- Holds a voice-alarm speaker of 0.5 kg on the front of a driverless truck.
- Datum: the centre of the speaker's front face.
- The speaker's case is 92 mm wide and ends 84 behind the datum. Each side has two M5 threads, 68 behind and 16 above and below the centre.
- The steel plate that carries the bracket faces forward, 124 behind the datum. It reaches from 47 below to 23 above the centre.
- Cables rise behind the speaker, 103 behind the datum, within 30 either side of the middle.
- With the speaker off, the truck's hood lifts out forward under the bracket. Its top then comes to 29 below the centre.
- 300 a year, indoors; shocks from floor joints.

Threads in both sides of the case suggest a U that holds it from behind. One strip of 3 mm S235, laser cut and bent twice, makes it, and the back is welded to the plate.

The arms are 92 apart inside, so the case slides in from the front and its screws pull on arms that already touch it. They run forward to 54 behind the speaker's face, 14 past the 5.5 mm holes.

Between case and back there are 37 mm. The cables pass up through that gap, and the speaker can come off without disturbing them.

The lower edge lies 24 below the centre, which leaves 5 for the hood when it is lifted out. The upper edge is 30 above.

The part in build123d (millimetres):

```python
"""Speaker bracket."""

from build123d import *

CLEAR = {3: 3.4, 4: 4.5, 5: 5.5, 6: 6.6, 8: 9, 10: 11, 12: 13.5}  # clearance holes
BULKHEAD_X = 355
COLUMN_T = 3
BASE_T = 8
SPEAKER_AT, SPEAKER, SPEAKER_SCREWS = (223, 1274), (96, 84, 84), [(68, -16), (68, 16)]
CUT = Mode.SUBTRACT


def outline(*corners):
    """A flat outline through corners; a third number rounds that corner."""
    with BuildSketch() as sketch:
        Polygon(*[c[:2] for c in corners], align=None)
        for x, y, *radius in corners:
            if radius:
                fillet(sketch.vertices().sort_by_distance((x, y, 0))[0], radius[0])
    return sketch.sketch


def beside(points, distance):
    """The polyline that runs a distance to the right of the given one."""
    ways = [(Vector(b[:2]) - Vector(a[:2])).normalized() for a, b in zip(points, points[1:])]
    normals = [Vector(w.Y, -w.X) for w in ways]
    moved = [Vector(p[:2]) + (a + b) * (distance / (1 + a.dot(b))) for p, a, b in zip(points, normals[:1] + normals, normals + normals[-1:])]
    return [(p.X, p.Y) for p in moved]


def strip(t, r, *points):
    """The section of a bent sheet: the points run along one face, the metal lies to their right; r, or a point's third number, is the inside radius."""
    back = beside(points, t)
    right = [(b[0] - a[0]) * (c[1] - b[1]) < (b[1] - a[1]) * (c[0] - b[0]) for a, b, c in zip(points, points[1:], points[2:])]
    radii = [(*p[2:], r)[0] for p in points[1:]]
    one = [(*p[:2], radius + t * turn) for p, radius, turn in zip(points[1:], radii, right)]
    other = [(*p, radius + t * (not turn)) for p, radius, turn in zip(back[1:], radii, right)]
    return outline(points[0], *one, points[-1], back[-1], *other[::-1], back[0])


def pad(sketch, low, high, mode=Mode.ADD, plane=Plane.XY):
    """Extrudes a sketch between two offsets of a plane."""
    extrude(plane.offset(low) * sketch, high - low, dir=plane.z_dir, mode=mode)


def rounds(d, points, low, high, mode=Mode.ADD, plane=Plane.XY):
    with BuildSketch() as sketch:
        with Locations(*points):
            Circle(d / 2)
    pad(sketch.sketch, low, high, mode, plane)


def holes(d, points, low=-2000, high=2000, plane=Plane.XY):
    rounds(d, points, low, high, CUT, plane)


back, y, front = BULKHEAD_X - BASE_T - SPEAKER_AT[0], SPEAKER[0] / 2 + 1, SPEAKER_SCREWS[0][0] - 14
with BuildPart() as bracket:
    pad(strip(COLUMN_T, COLUMN_T, (front, y), (back, y), (back, -y), (front, -y)), -24, 30)
    holes(CLEAR[5], SPEAKER_SCREWS, plane=Plane.XZ)

result = bracket.part
```
